I need a changeover contact for a 3 V toy's hand control: at rest it touches minus, and pressed it touches plus. There are two side by side, 12 mm apart, so 200,000 a year.

It sits on a flat plastic plate, held by one rivet with a 2 mm shank. Measure from that rivet along the plate. At 22.5 mm stands the plus contact, a rivet head 1.2 mm high. From 26.8 to 31.4 mm a fixed minus lip hangs over the plate, its underside 3.17 mm up; the lip's back wall is at 31.7 mm. The button's 2.2 mm stem comes down right over the plus contact and can push the leaf about 1.0 mm. Behind the rivet there is 5.5 mm of plate, where a cord's core has to be soldered on.

Current is 0.6 A running and 1.5 A for a moment at stall. A three-year-old's finger has to work it, and it must always spring back to minus.

One springy strip can do the whole changeover, so the leaf is both spring and conductor. Phosphor bronze does both and takes solder; it is stamped from 0.3 mm strip, 6 mm wide, which leaves 6 mm to its neighbour.

The root lies flat on the plate with a 2.1 mm rivet hole and 5 mm of tail behind it for the solder. The strip bends up 5.5 mm in front of the rivet, at 7°, and runs on for 23.5 mm. Its tip then lies under the minus lip, 2.9 mm short of the back wall. The press tool bends it a little further than 7°, so it pushes on the lip at rest.

Over the plus contact, 17 mm from the bend, the gap is 17 × tan 7° - 1.2 = 0.9 mm, within the button's 1.0 mm. The arm's stiffness there is 3 × 110,000 × 0.0135 / 17³ = 0.9 N/mm, so a press takes about 0.8 N plus the preload. The bend sees about 150 MPa from the stroke, low for spring bronze.

The part in CadQuery (millimetres):

```python
"""Contact leaf. The rivet's hole is at x = 59.5, and the arm runs from there toward smaller x; the plate's top is at z = 0."""

import math
import cadquery as cq

BOARD_U = (20.3, 65)
STRIP_T = 0.3
LEAF_BEND_U = 54
LEAF_ROOT_U = 59.5
LEAF_WIDE, LEAF_REACH, LEAF_RISE = 6, 23.5, 7


def allowance(t, angle=90, r=None):
    """The flat length that a bend takes; its inside radius is one thickness unless given."""
    r = r or t
    return math.radians(abs(angle)) * (r + (0.38 if r <= t else 0.43) * t)


bend_r = 3 * STRIP_T
bend_flat = allowance(STRIP_T, LEAF_RISE, bend_r)
hinge_x, hinge_z = LEAF_BEND_U + bend_flat / 2, STRIP_T + bend_r
arm_length = LEAF_REACH - bend_flat / 2
plate_end = BOARD_U[1] - 0.5


def on_bend(radius, angle, along=0):
    """The point (x, z) at an angle round the bend, and then so far along the tangent toward the arm's tip."""
    a = math.radians(angle)
    return (
        hinge_x - radius * math.sin(a) - along * math.cos(a),
        hinge_z - radius * math.cos(a) + along * math.sin(a),
    )


outer_r = bend_r + STRIP_T

# The bent strip, drawn from the side
leaf = (
    cq.Workplane("XZ")
    .moveTo(plate_end, 0)
    .lineTo(hinge_x, 0)
    .threePointArc(on_bend(outer_r, LEAF_RISE / 2), on_bend(outer_r, LEAF_RISE))
    .lineTo(*on_bend(outer_r, LEAF_RISE, arm_length))
    .lineTo(*on_bend(bend_r, LEAF_RISE, arm_length))
    .lineTo(*on_bend(bend_r, LEAF_RISE))
    .threePointArc(on_bend(bend_r, LEAF_RISE / 2), (hinge_x, STRIP_T))
    .lineTo(plate_end, STRIP_T)
    .close()
    .extrude(LEAF_WIDE / 2, both=True)
)

# Rounded corners at both ends
leaf = leaf.faces("<X or >X").edges("not |Y").fillet(1)

# Rivet hole
rivet_hole = cq.Workplane("XY").center(LEAF_ROOT_U, 0).circle(2.1 / 2).extrude(STRIP_T)

result = leaf.cut(rivet_hole)
```
